To thread ribbons, an operator turns a cam that draws a sprung rubber roller away from its partner; a link at each end of the roller passes on the pull. From the roller's 15 mm axle as datum, the cam shaft lies 80.5 mm away on the line of travel. Its cam is 22 mm in diameter and 2 mm off centre, pointing toward the roller when the nip is shut. A fixed 8 mm pin stands on the same line at 46.5 mm. The roller must be free of the cam while the nip is shut, and open by at least 2 mm for 0.5 mm ribbon. Springs pull each link with up to 100 N. At four a machine, the shop needs 240 a year.

The link only pulls, so flat plate is enough: 4.76 mm S235, cut by laser, with the axle's hole reamed to 15.03 mm, then zinc plated.

The cam works in a window 28 × 27 mm. Shut, it stands 1.2 mm clear of the window's far end, so the springs alone press the roller. Half a turn moves the cam's edge 4 mm, and the remaining 2.8 mm open the nip. The cam swings 13 mm to each side and the window gives it 13.5 mm.

Friction also drags the link sideways. A slot 8.2 mm wide on the fixed pin takes that, and at 16.2 mm long it leaves the pull free.

The plate is 26 mm wide at the axle and widens to 38 mm round the window. The 6 mm rim that the cam pushes sees 100 × 27 / 4 = 675 N·mm, or about 24 MPa.

CAD program (build123d, mm):

```python
"""Release link. The cam bears on the far end of the window and draws the rubber roller back; a pin in the slot takes the cam's friction."""

from math import radians, sin, tan
from build123d import *

UP = (0, 0, 1)
RIGHT = (1, 0, 0)
BACK = (0, 1, 0)
STRAP_T = 4.76
RIBBON_T = 0.5
FEED_U = -30
FEED_D = 70
PRESS_D = 60
PRESS_U = FEED_U + (FEED_D + PRESS_D) / 2 + RIBBON_T + 0.01
CAM_U = 116
CAM_D = 22
CAM_THROW = 2
CAM_PLAY = 1.2
LINK_BORE = 15.03
LINK_PIN_U = 82
LINK_PIN = (8, 20)
CUT = Mode.SUBTRACT


def across(axis, level):
    """The sketch plane square to an axis. Its coordinates are (y, z) for X, (x, z) for Y and (x, y) for Z."""
    return {"X": Plane.YZ.offset(level), "Y": Plane.XZ.offset(-level), "Z": Plane.XY.offset(level)}[axis]


def outline(corners):
    """A face from corners (u, v), or (u, v, radius) where the corner is rounded."""
    points, runs = [Vector(c[0], c[1]) for c in corners], []
    for k, (p, corner) in enumerate(zip(points, corners)):
        if len(corner) < 3 or not corner[2]:
            runs.append([p])
            continue
        a, b = (points[k - 1] - p).normalized(), (points[(k + 1) % len(points)] - p).normalized()
        half, r = radians(a.get_angle(b)) / 2, corner[2]
        runs.append([p + a * (r / tan(half)), p + (a + b).normalized() * (r / sin(half) - r), p + b * (r / tan(half))])
    edges = []
    for run, following in zip(runs, runs[1:] + runs[:1]):
        if len(run) == 3:
            edges.append(Edge.make_three_point_arc(*run))
        if (following[0] - run[-1]).length > 1e-6:
            edges.append(Edge.make_line(run[-1], following[0]))
    return Face(Wire(edges))


def rect(u0, u1, v0, v1, r=0):
    return [(u0, v0, r), (u1, v0, r), (u1, v1, r), (u0, v1, r)]


def centred(w, h, r=0, u=0, v=0):
    return rect(u - w / 2, u + w / 2, v - h / 2, v + h / 2, r)


def pad(axis, a, b, *outlines, mode=Mode.ADD):
    """Sketches the outlines and extrudes them from a to b along the axis."""
    with BuildSketch(across(axis, min(a, b))) as sketch:
        add([outline(corners) for corners in outlines])
    extrude(sketch.sketch, abs(b - a), dir={"X": RIGHT, "Y": BACK, "Z": UP}[axis], mode=mode)


def pocket(axis, a, b, *outlines):
    pad(axis, a, b, *outlines, mode=CUT)


def boss(axis, a, b, d, centres=((0, 0),), mode=Mode.ADD):
    with BuildSketch(across(axis, min(a, b))) as sketch:
        with Locations(*centres):
            Circle(d / 2)
    extrude(sketch.sketch, abs(b - a), dir={"X": RIGHT, "Y": BACK, "Z": UP}[axis], mode=mode)


def drill(axis, a, b, d, centres=((0, 0),)):
    boss(axis, a, b, d, centres, CUT)


end, slot = CAM_U - CAM_THROW + CAM_D / 2 + CAM_PLAY - PRESS_U, LINK_PIN[0] + 0.2
half = [(-13, 13, 12), (end - 50, 13, 10), (end - 36, 19, 10), (end + 6, 19, 8)]
with BuildPart() as p:
    pad("Y", 0, STRAP_T, half + [(u, -z, r) for u, z, r in half[::-1]])
    drill("Y", 0, STRAP_T, LINK_BORE)
    pocket("Y", 0, STRAP_T, rect(end - 28, end, -13.5, 13.5, 4))
    pocket("Y", 0, STRAP_T, centred(slot + 2 * CAM_THROW + 4, slot, slot / 2, LINK_PIN_U - PRESS_U - CAM_THROW))

result = p.part
```
